- The rubber blades of a floor scraper are held against steel faces. This part presses one blade on its seat. Five equal seats take it.
- Datum: the row of three M8 screws, 123 mm apart, 45 mm above the floor before the machine settles by 4 mm.
- Blade: 20 mm thick down to 11 mm below the screws, and below that cut away from behind to a 5 mm lip. Its top edge is 13 mm above the screws, and its lip reaches the floor. Three 9 mm slots run up from the screws and are open at the top, so the blade can be let down by 8 mm as it wears.
- In reverse, the floor pulls the lip away from its seat, with up to 0.5 kN along one blade.
- Floor steps of 8 mm pass below. The shoes that carry the nose may wear by 4 mm; the nose then tips about the axle, and the foremost ends of the seats sink by 6 mm.
- Straw gets into every open slot.
- The screws are slackened a few times a year, in slurry.
- 250 a year.

Slurry and repeated loosening rule out a coating that chips, so this is 3 mm stainless 304, laser-cut and folded once to an angle.

The upright leg lies on the blade's face. At 308 mm it reaches 31 mm past the outer screws, so it also presses the blade beyond them. Its lower edge is 24 mm below the screws, so on new shoes it stands 17 mm above the floor after settling. On worn shoes 11 mm are left at the foremost ends, which clears the 8 mm steps by 3 mm. With the edge 3 mm lower, only 8 mm would be left there, and an 8 mm step would touch. In reverse it bends at the row of screws: 500 N at the floor, 41 mm below, on a section of (308 − 27) × 3 mm gives about 49 MPa.

The top leg reaches back over the blade and covers the open slots against straw. It spans 19 of the blade's 20 mm. The last millimetre keeps it off the steel, so the screws squeeze the blade and not the angle.

Plain 9 mm holes are enough, because the blade has the slots. The lower corners are rounded 5 mm.

The part in build123d (millimetres):

```python
"""Blade clamp. The origin is at the middle screw, on the blade's face; y points up, and z away from the blade."""

import math
from build123d import *

CLEAR = {3: 3.4, 4: 4.5, 5: 5.5, 6: 6.6, 8: 9, 10: 11, 12: 13.5, 16: 17.5}  # ISO 273 clearance holes
BLADE_T = 20
BLADE_SCREW_Z = 45
BLADE_PITCH = 123
CLAMP_T, CLAMP_Z0, CLAMP_Z1, CLAMP_END = 3, 21, 70, 31  # the lower edge, at CLAMP_Z0, clears 8 mm steps even on worn shoes
X = Vector(1, 0, 0)
Z = Vector(0, 0, 1)


def tan(degrees):
    return math.tan(math.radians(degrees))


def pierce(plane, d, spots, depth=12):
    """Round holes in the open part, square to the plane and so deep to either side of it."""
    with BuildSketch(plane) as sketch:
        with Locations(*spots):
            Circle(d / 2)
    extrude(sketch.sketch, amount=depth, both=True, mode=Mode.SUBTRACT)


def fold(t, r, grow, *panels, gap=0):
    """Folded sheet in the open part. Panels are given by their sharp corners on one face of the sheet, whose thickness grows
    toward `grow` on the first; each hangs on an earlier one by a bend of inner radius r. Free edges stand back by gap."""
    def key(*points):
        return tuple(round(c, 3) for p in points for c in p)

    def edges(panel):
        return list(zip(panel, panel[1:] + panel[:1]))

    def normal(panel):
        return sum(((a - panel[0]).cross(b - panel[0]) for a, b in edges(panel)), Vector()).normalized()

    laid, owner, bent = [], {}, set()
    for panel in ([Vector(*p) for p in panel] for panel in panels):
        if any(key(a, b) in owner for a, b in edges(panel)) or not laid and normal(panel).dot(Vector(grow)) < 0:
            panel.reverse()
        laid.append(panel)
        bent.update(next(((key(a, b), key(b, a)) for a, b in edges(panel) if key(b, a) in owner), ()))
        owner |= {key(a, b): normal(panel) for a, b in edges(panel)}
    tangents = {}
    for panel in laid:
        n, lines = normal(panel), []
        for a, b in edges(panel):
            way, other = (b - a).normalized(), owner[key(b, a)] if key(b, a) in bent else None
            hollow = other is not None and n.cross(other).dot(way) < 0
            back = gap if other is None else (r + t * hollow) * tan(n.get_angle(other) / 2)
            lines.append((a + n.cross(way) * back, way, other, hollow, key(a, b), key(b, a)))
        corners = [q + w * ((p - q).dot(n.cross(v)) / w.dot(n.cross(v))) for (p, v, *_), (q, w, *_) in zip(lines[-1:] + lines, lines)]
        extrude(Face(Wire.make_polygon(corners)), amount=t, dir=n)
        for (start, end), (_, way, other, hollow, own, twin) in zip(edges(corners), lines):
            tangents[own] = (start, end)
            if other is not None and twin in tangents:
                a = start + way * max(0, (tangents[twin][1] - start).dot(way))
                b = end + way * min(0, (tangents[twin][0] - end).dot(way))
                axis = Axis(a + n * (r + t if hollow else -r), n.cross(other))
                revolve(Face(Wire.make_polygon([a, b, b + n * t, a + n * t])), axis, n.get_angle(other))


def strip(points, way, start, end):
    """Panels of a sheet whose section runs through the points, from start to end along a direction."""
    points = [Vector(*p) for p in points]
    return [[a + way * start, b + way * start, b + way * end, a + way * end] for a, b in zip(points, points[1:])]


def clamp_holes(count):
    return [((k - (count - 1) / 2) * BLADE_PITCH, 0) for k in range(count)]


count = 3

half, low, high = (count - 1) * BLADE_PITCH / 2 + CLAMP_END, CLAMP_Z0 - BLADE_SCREW_Z, CLAMP_Z1 - CLAMP_T - BLADE_SCREW_Z
with BuildPart() as angle:
    fold(CLAMP_T, CLAMP_T, Z, *strip([(0, low, 0), (0, high, 0), (0, high, 1 - BLADE_T)], X, -half, half))
    fillet(angle.edges().filter_by(Axis.Z).group_by(Axis.Y)[0], 5)
    pierce(Plane.XY, CLEAR[8], clamp_holes(count))

result = angle.part
```
